Between each pair of rollers in a shaft bearing stands one bar. It keeps them apart and, while the shaft is out, stops them falling inward. Radii are from the bearing's axis.

- Rollers: thirteen, 9.0 mm in diameter and 10.2 mm long, centred at 23.27 mm radius, 13.85° to either side of the bar. The gap between them is 2.14 mm.
- Play for each roller: 0.1 to 0.4 mm along the pitch circle, 0.2 to 0.4 mm endwise.
- Inward drop of a roller: 0.25 mm at most, since a sagging cage doubles it and the shaft's lead-in lifts only 0.54 mm.
- End rings: 1.21 mm thick, 20.75 to 25.25 mm in radius. Each has a hole for the bar, 1.6 mm radially by 2.0 mm across with 0.15 mm corners, centred at 23.0 mm.
- The bar must hold both rings tight, without twisting, and end within 8 mm of the bearing's middle.
- Oil at up to 130 °C.
- 1.3 million a year.

With 2.14 mm between the rollers, strip 1.9 mm thick leaves 0.24 mm of play. The bar is notched and cropped from it, 4.4 mm deep, with shoulders 10.5 mm apart for 0.3 mm of endwise play.

Plain flanks would let a roller drop 0.49 mm. So a lip is coined along each side of the inner edge, 2.4 mm over the pair, with a seat at 15° to the flank. That cuts the drop to 0.22 mm.

At each end a four-sided tenon passes through the ring and is staked. It swells to fill the 1.6 by 2.0 mm hole, which stops the bar twisting, and spreads into a head 0.4 mm high that clamps the ring against the shoulders. The head ends 6.86 mm from the middle. It overlaps the sides of the hole by 0.15 mm or less, so the joint relies on a well-filled hole.

Staking loads the whole bar, by my estimate up to 365 MPa. Soft DC01 would yield, so I specify it half-hard. A press trial must confirm this.

The part in CadQuery (millimetres):

```python
"""Cage bar. A bar with two lips, as staked at both ends, about its centre; +x points away from the bearing's axis."""

from math import radians, tan
import cadquery as cq

ROLLER_L = 10.2  # bears on 9 of raceway, for a dynamic rating of 39 kN
CAGE_T = 1.21  # 18 gauge strip
POCKET_PLAY = 0.3  # along the rollers
BAR_T = 1.9  # 14 gauge strip
BAR_DEPTH = 4.4
LIP_W = 2.4  # over the coined lips; those of two bars retain a roller, which drops 0.2 while the shaft is out
LIP_BEVEL = 0.3  # from each lip back to the bar's inner face
SEAT_ANGLE = 15  # of the face that a roller lies on, against the flank
TENON_W = 1.4
TENON_PLAY = 0.2  # in its hole between the cut sides, until staking fills it
FLANK_PLAY = 0.1  # the same between the rolled sides
HOLE_CORNER = 0.15
HEAD_W = 2.3
HEAD_DEPTH = 1.9
HEAD_H = 0.4
HEAD_SIDE_ANGLE = 88
HEAD_INNER_R = 0.4
HEAD_OUTER_R = 0.2
HEAD_EDGE = 0.12
WAFFLE_PITCH = 0.6
WAFFLE_PIT = 0.42
WAFFLE_DEPTH = 0.18
WAFFLE_TAPER = 40
WAFFLE_ANGLE = 45
POCKET_L = ROLLER_L + POCKET_PLAY
HOLE_DEPTH, HOLE_W = TENON_W + TENON_PLAY, BAR_T + FLANK_PLAY

back, flank, lip = BAR_DEPTH / 2, BAR_T / 2, LIP_W / 2
crest = LIP_BEVEL - back
seat_root = crest + (lip - flank) / tan(radians(SEAT_ANGLE))
shoulder = POCKET_L / 2

bar = (
    cq.Workplane("XY")
    .polyline([(back, 0), (back, flank), (seat_root, flank), (crest, lip), (-back, lip - LIP_BEVEL), (-back, 0)])
    .mirrorX()
    .extrude(POCKET_L / 2, both=True)
)

# the tenon, swollen to fill its hole
tenon = (
    cq.Workplane("XY", origin=(0, 0, shoulder))
    .rect(HOLE_DEPTH, HOLE_W)
    .extrude(CAGE_T)
    .edges("|Z")
    .fillet(HOLE_CORNER)
)

head_outline = (
    cq.Sketch()
    .trapezoid(HEAD_W, HEAD_DEPTH, HEAD_SIDE_ANGLE, angle=90)
    .vertices("<X")
    .fillet(HEAD_INNER_R)
    .reset()
    .vertices(">X")
    .fillet(HEAD_OUTER_R)
    .reset()
)
head = (
    cq.Workplane("XY", origin=(0, 0, shoulder + CAGE_T))
    .placeSketch(head_outline)
    .extrude(HEAD_H)
    .faces(">Z")
    .edges()
    .fillet(HEAD_EDGE)
)

# the punch's waffle pattern
waffle = (
    cq.Workplane("XY", origin=(0, 0, shoulder + CAGE_T + HEAD_H))
    .transformed(rotate=(0, 0, WAFFLE_ANGLE))
    .rarray(WAFFLE_PITCH, WAFFLE_PITCH, 5, 5)
    .rect(WAFFLE_PIT, WAFFLE_PIT)
    .extrude(-WAFFLE_DEPTH, taper=WAFFLE_TAPER)
)

end = tenon.union(head.cut(waffle))
result = bar.union(end).union(end.mirror("XY"))  # the lower end
```
